Small screws and drops of adhesive fall on a motorised slide. This cover shuts its open front while the carriage runs past. Datum: middle of the slide, with z = 0 on the end blocks that carry the cover and z outward; mm.

- End blocks: 130 wide, with the edges under the cover's bends chamfered 1.5, centred at x ±169, M4 threads at y ±37.5.
- Plates may stand at both ends, 354 apart.
- The carriage passes on both sides of the cover: its inner part at z −1.5 for |y| below 63, a groove down to z −5 from |y| 63 to 68.5, then arms outside that. An outer plate, 160 long, joins the arms at z 2.5.
- The carriage travels ±66.
- A grease nozzle, 4 mm, must reach the nut through the middle with the cover on. Where a slide is greased from the front, the outer plate has an M6 through hole and the carriage's inner part a 6.6 mm one, in line at y 0 and 25 from the carriage's middle; they stand over the cover's middle when the carriage is 25 from mid-travel.
- A 10 N push must not make it touch the carriage inside.
- 120 a year.

The cover has to live in a thin gap: 1.5 mm sheet leaves 1.5 mm to the carriage inside and 1 mm to the plate outside.

Both long edges fold inward by 5.5 mm, overall width 134. They dip into the carriage's grooves with at least 1 mm all round. The folds stiffen the sheet: 10 N in mid-span bends it about 0.3 mm, where a flat strip would give 1.1.

It is 353.4 long, which goes between end plates 354 apart without filing. Four 4.5 mm holes take the screws.

The 6.6 mm grease hole in the middle stays behind the outer plate, since that reaches 80 either way and travels only 66. Where the plate has an M6 hole for greasing, though, the holes line up each time the carriage passes 25 from mid-travel, and a drop can get in. An M6 x 6 set screw, flush with the plate's front, must close that hole between greasings.

Stainless 304 needs no paint to chip into the guides. Laser cutting and two bends make it without tooling.

The model, in FreeCAD:

```python
"""Front cover. Its outer face is z = 0. It stays on for greasing."""

import FreeCAD as App
import Part
from FreeCAD import Vector

CLEARANCE = {2: 2.4, 2.5: 2.9, 3: 3.4, 4: 4.5, 5: 5.5, 6: 6.6}


def both(*values):
    return [side * v for v in values for side in (-1, 1)]


def grid(xs, ys, zs):
    xs, ys, zs = (v if isinstance(v, (list, tuple)) else [v] for v in (xs, ys, zs))
    return [(x, y, z) for x in xs for y in ys for z in zs]


GREASE_WAY = 6.6
SLIDE_L = 354
END_T = 16
COVER_T = 1.5
COVER_W = 134
COVER_FOLD = 5.5
COVER_R = 1.5
COVER_SCREWS = both(37.5)
COVER_PLAY = 0.6  # a cover is so much shorter than the room between the faces at its ends
COVER_L = SLIDE_L - COVER_PLAY


def rounded_bar(length, width, bottom, top, r):
    """Bar along x, centred on x and y, its two long upper edges rounded."""
    bar = Part.makeBox(length, width, top - bottom, Vector(-length / 2, -width / 2, bottom))
    edges = [e for e in bar.Edges
             if abs(e.CenterOfMass.z - top) < 1e-4 and abs(abs(e.CenterOfMass.y) - width / 2) < 1e-4
             and abs(e.CenterOfMass.x) < 1e-4]
    return bar.makeFillet(r, edges)


def hole(x, y, z, d):
    return Part.makeCylinder(d / 2, COVER_T + 2, Vector(x, y, z - COVER_T - 1))


COVER_HOLES = grid(both((SLIDE_L - END_T) / 2), COVER_SCREWS, 0)

# sheet folded down along both long sides
cover = rounded_bar(COVER_L, COVER_W, -COVER_FOLD, 0, COVER_R + COVER_T)
cover = cover.cut(rounded_bar(COVER_L + 2, COVER_W - 2 * COVER_T, -COVER_FOLD - 1, -COVER_T, COVER_R))

holes = [hole(x, y, z, CLEARANCE[4]) for x, y, z in COVER_HOLES]
holes.append(hole(0, 0, 0, GREASE_WAY))  # always behind the carriage's plate
cover = cover.cut(Part.makeCompound(holes)).removeSplitter()

result = cover
Part.show(result)
```
